- Closes the back of a rack instrument 432 mm wide and carries its connectors. Places are (x from centre, z from underside), with x to the right as seen from the instrument's front.
- Chassis: M3 screws at (±187, 10.5/73.5) and (±70, 10.5), into a bent frame. Its top flanges reach inwards to x ±197.
- Cover: underside at z 83.5; its rear edge needs support between those flanges.
- Three 3/8-32 jacks at (203, 22.5/42.5/62.5), each with a flat 4 mm from its axis.
- Mains inlet at (−160, 46): body 27.4 x 31.4, screws 40 apart, into M3 clinch nuts in this panel.
- Nine-way D-sub at (−86, 40), fitted from inside, screws 25 apart.
- M4 earth studs, clinched into this panel, at (−115, 36/60).
- Warm air leaves here: 10 cm² or more, right of the centre, with no way in for a 5 mm rod.
- 100 a year.

A 2 mm sheet of 5052-H32, laser cut, takes all the connector openings in one operation. One bend then makes the top flange, on which the cover's rear edge rests. The flange is 390 mm wide, which leaves 2 mm to the chassis flange on either side, and reaches 13 mm into the case. A 2 mm relief slot at each end lets it bend without tearing.

Air leaves by twelve upright slots of 28 x 4 mm, at a pitch of 7 mm. Each opens 109 mm², so together they give 13 cm², and 4 mm is too narrow for the rod.

The jacks sit in D-holes of 9.7 mm, with 0.1 mm of play at the flat, so they don't turn under their nuts. The M3 screws pass 4 mm holes, because the frame's bends shift the threads behind them.

CAD program (CadQuery, mm):

```python
"""Rear panel, lying on its outer face: y is the brief's z, and z runs forward into the case."""

import math

import cadquery as cq

D_PLAY = 0.1
T = 2
BEND = 2 * T
HALF_W = 216
HEIGHT = 83.5
LIP = 15
LIP_Z = 10.5
RELIEF = 1.5
REAR_TAB = (69, HEIGHT - BEND - RELIEF)
REAR_SCREW_X = 187
TAB_SCREWS = [(s * REAR_SCREW_X, sum(REAR_TAB) / 2) for s in (-1, 1)]
LIP_SCREWS = [(x, LIP_Z) for x in (-REAR_SCREW_X, -70, 70, REAR_SCREW_X)]
REAR_SCREWS = TAB_SCREWS + LIP_SCREWS
REAR_JACKS = [(203, 22.5 + 20 * i) for i in range(3)]
REAR_FLANGE_W, EXHAUST_AT, EXHAUST_SLOT, EXHAUST_PITCH, EXHAUST_COUNT = 390, (100, 59), (28, 4), 7, 12
INLET_AT = (-160, 46)
INLET_CUT = (28, 32)
INLET_PITCH = 40
DSUB_AT = (-86, 40)
DSUB_CUT = (20.5, 11.4)
DSUB_PITCH = 25
EARTH_AT = (-115, 60)
BOND_AT = (-115, 36)
INLET_SCREWS = [(INLET_AT[0] + s * INLET_PITCH / 2, INLET_AT[1]) for s in (-1, 1)]
SHANK_M3 = 4.2
LOOSE_M3 = 4  # M3 holes whose place depends on a bend
BNC_THREAD = 9.5
BNC_FLAT = 4


def fold(root, width, height, t=T):
    """A square bend and its leg: it leaves the sheet's outer face at root along Y, and rises along Z."""
    c = math.sqrt(0.5)
    return (
        cq.Workplane("YZ", origin=root)
        .moveTo(2 * t, 2 * t)
        .lineTo(2 * t, height)
        .lineTo(t, height)
        .lineTo(t, 2 * t)
        .threePointArc((t * c, 2 * t - t * c), (0, t))
        .lineTo(0, 0)
        .threePointArc((2 * t * c, 2 * t - 2 * t * c), (2 * t, 2 * t))
        .close()
        .extrude(width / 2, both=True)
    )


def d_section(d, flat, play=0):
    """A bushing with a flat, or its hole."""
    r, x = d / 2 + play, flat + play
    y = math.sqrt(r**2 - x**2)
    return cq.Workplane("XY").moveTo(x, y).threePointArc((-r, 0), (x, -y)).close().extrude(T)


def rear_sheet():
    """The rear panel without its top flange."""
    sheet = (
        cq.Workplane("XY")
        .rect(2 * HALF_W, HEIGHT)
        .extrude(T)
        .edges("|Z")
        .fillet(1)
        .translate((0, HEIGHT / 2, 0))
    )
    top = cq.Workplane("XY", origin=(0, HEIGHT, 0))
    sheet = sheet.cut(top.rect(REAR_FLANGE_W, 2 * BEND).extrude(T))
    sheet = sheet.cut(
        top.rarray(REAR_FLANGE_W + T, 1, 2, 1).slot2D(2 * BEND + 2 * T, T, 90).extrude(T)
    )
    jack = d_section(BNC_THREAD, BNC_FLAT, D_PLAY)
    for x, y in REAR_JACKS:
        sheet = sheet.cut(jack.translate((x, y, 0)))
    sheet = sheet.cut(
        cq.Workplane("XY", origin=(*EXHAUST_AT, 0))
        .rarray(EXHAUST_PITCH, 1, EXHAUST_COUNT, 1)
        .slot2D(*EXHAUST_SLOT, 90)
        .extrude(T)
    )
    for at, size in ((INLET_AT, INLET_CUT), (DSUB_AT, DSUB_CUT)):
        sheet = sheet.cut(
            cq.Workplane("XY", origin=(*at, 0)).rect(*size).extrude(T).edges("|Z").fillet(2)
        )
    sheet = sheet.cut(
        cq.Workplane("XY", origin=(*DSUB_AT, 0)).slot2D(DSUB_PITCH + 3.1, 3.1).extrude(T)
    )
    for d, places in ((LOOSE_M3, REAR_SCREWS), (SHANK_M3, INLET_SCREWS), (4, [EARTH_AT, BOND_AT])):
        sheet = sheet.cut(cq.Workplane("XY").pushPoints(places).circle(d / 2).extrude(T))
    return sheet


result = rear_sheet().union(fold((0, HEIGHT - BEND, 0), REAR_FLANGE_W, LIP))
```
